A robot's head turns on an upright shaft, and its cables run up through the middle: three of 3 mm and a thin ribbon. Heights are from the shaft's foot.

- 0 to 17: toothed pulley, bore 25, with two M4 set screws at height 12, 90 degrees apart.
- 17 to 24: ball bearing 25 × 37 × 7.
- 83 to 90: ball bearing 30 × 42 × 7, which carries the head's weight. Both bearings go on from the foot.
- 90 to 100: a fixed housing rim, radius 21.3 to 24, has a window whose ends must stop the turn.
- 142: the head's 2 mm floor, with a 28.3 mm centre hole and four 4.5 mm holes on a 28 mm square.

The top has to pass a 48.5 mm hole at assembly. The head weighs 3 kg and may be pushed sideways with 80 N at height 190. The drive gives at most 1.6 N m. 500 a year.

All working faces are round and share one axis, so the shaft is turned, in aluminium 6061-T6. A 16 mm bore takes the cables.

The diameters grow upward: 24.97 for the pulley, 25.01 for the lower bearing, 29 as relief, 30.01 for the upper bearing. Each bearing slides freely until its own 7 mm seat, where it is pressed. The upper one meets a 34 mm collar, which passes the head's weight into it.

The 80 N push acts about 104 mm above the upper bearing: 8,300 N mm makes less than 4 MPa, even in the 29/16 mm relief. The bearings and the bore set the size, not strength.

The top flange is 47.6 × 6 mm, so it passes the 48.5 mm hole. It has four M4 threads and a 28 mm pilot that centres the head. A reamed hole through one side of the collar, at height 96, grips a 6 mm steel pin for the stop. Two shallow dimples at height 12 keep the set screws from slipping.

The model, in OpenSCAD:

```openscad
// Neck shaft. Stepped, so that each bearing is pressed only over its own seat; the pulley's set screws sit in dimples.

$fn = 96;
eps = 0.01;

NECK_PLATE_Z = 1122;
BEARING = [30, 42, 7];
LOWER_BEARING = [25, 37, 7];
SHAFT_D = BEARING[0] + 0.01;  // k5
LOWER_SHAFT_D = LOWER_BEARING[0] + 0.01;  // k5
HOUSING_D = 48;
HOUSING_H = 73;
HOUSING_FLANGE = [62, 5];
HOUSING_Z = NECK_PLATE_Z - HOUSING_FLANGE[1];
SHAFT_SCREWS = [28, 28];
PULLEY_Z = 1100;
SHAFT_BORE = 16;
HEAD_FLOOR_Z = 1242;
DOWEL_D = 6;
STOP_PIN_RISE = 6;
DOWEL_PRESS = DOWEL_D - 0.03;

SHAFT_L = HEAD_FLOOR_Z - PULLEY_Z;
SHAFT_SHOULDER = HOUSING_Z + HOUSING_H - PULLEY_Z;
SHAFT_FLANGE = [HOUSING_D - 0.4, 6];  // the flange passes the neck plate's hole
SHAFT_COLLAR = 34;
SHAFT_RELIEF = 29;
SHAFT_PILOT = 28;
STOP_PIN_AT = [0, SHAFT_SHOULDER + STOP_PIN_RISE];
SET_SCREW_Z = 12;
PULLEY_BORE = LOWER_BEARING[0];
PULLEY_H = HOUSING_Z - PULLEY_Z;
PULLEY_SEAT = PULLEY_BORE - 0.03;
DIMPLE = [4.2, 0.5];
SET_SCREW_ANGLES = [225, 315];
SHAFT_STEPS = [  // from the foot up: pulley, lower bearing, relief, upper bearing, collar
    [PULLEY_SEAT / 2, 1],
    [PULLEY_SEAT / 2, PULLEY_H - 1],
    [LOWER_SHAFT_D / 2, PULLEY_H],
    [LOWER_SHAFT_D / 2, PULLEY_H + LOWER_BEARING[2]],
    [SHAFT_RELIEF / 2, PULLEY_H + LOWER_BEARING[2]],
    [SHAFT_RELIEF / 2, SHAFT_SHOULDER - BEARING[2] - 2],
    [SHAFT_D / 2, SHAFT_SHOULDER - BEARING[2]],
    [SHAFT_D / 2, SHAFT_SHOULDER],
    [SHAFT_COLLAR / 2, SHAFT_SHOULDER],
    [SHAFT_COLLAR / 2, SHAFT_L - SHAFT_FLANGE[1]],
];

bore = SHAFT_BORE / 2;
flange = SHAFT_FLANGE[0];
thick = SHAFT_FLANGE[1];

// The four points of a centred rectangular pattern.
module corners(size) {
    for (i = [-1, 1], j = [-1, 1])
        translate([i * size[0] / 2, j * size[1] / 2, 0])
            children();
}

// Blind hole with a drill's point, along +z.
module drilled(d, depth) {
    rotate_extrude()
        polygon([[0, -eps], [d / 2, -eps], [d / 2, depth], [0, depth + 0.3 * d]]);
}

// Places a tool on a round of that diameter at the set screws' height, looking toward the axis.
module radial(angle, d) {
    rotate([0, 0, angle])
        translate([d / 2, 0, SET_SCREW_Z])
            rotate([0, -90, 0])
                children();
}

module turned_shaft() {
    rotate_extrude()
        polygon(concat(
            [[bore + 1, 0], [PULLEY_SEAT / 2 - 1, 0]],
            SHAFT_STEPS,
            [
                [flange / 2, SHAFT_L - thick],
                [flange / 2, SHAFT_L],
                [SHAFT_PILOT / 2, SHAFT_L],
                [SHAFT_PILOT / 2, SHAFT_L + 1.5],
                [SHAFT_PILOT / 2 - 0.5, SHAFT_L + 2],
                [bore + 1, SHAFT_L + 2],
                [bore, SHAFT_L + 1],
                [bore, 1],
            ]
        ));
}

difference() {
    turned_shaft();

    // flange screws
    translate([0, 0, SHAFT_L - thick - eps])
        corners(SHAFT_SCREWS)
            cylinder(d = 4, h = thick + 2 * eps);

    // stop pin, through the front wall only
    translate([STOP_PIN_AT[0], 0, STOP_PIN_AT[1]])
        rotate([90, 0, 0])
            cylinder(d = DOWEL_PRESS, h = SHAFT_COLLAR);

    // set screw dimples
    for (angle = SET_SCREW_ANGLES)
        radial(angle, PULLEY_SEAT)
            drilled(DIMPLE[0], DIMPLE[1]);
}
```
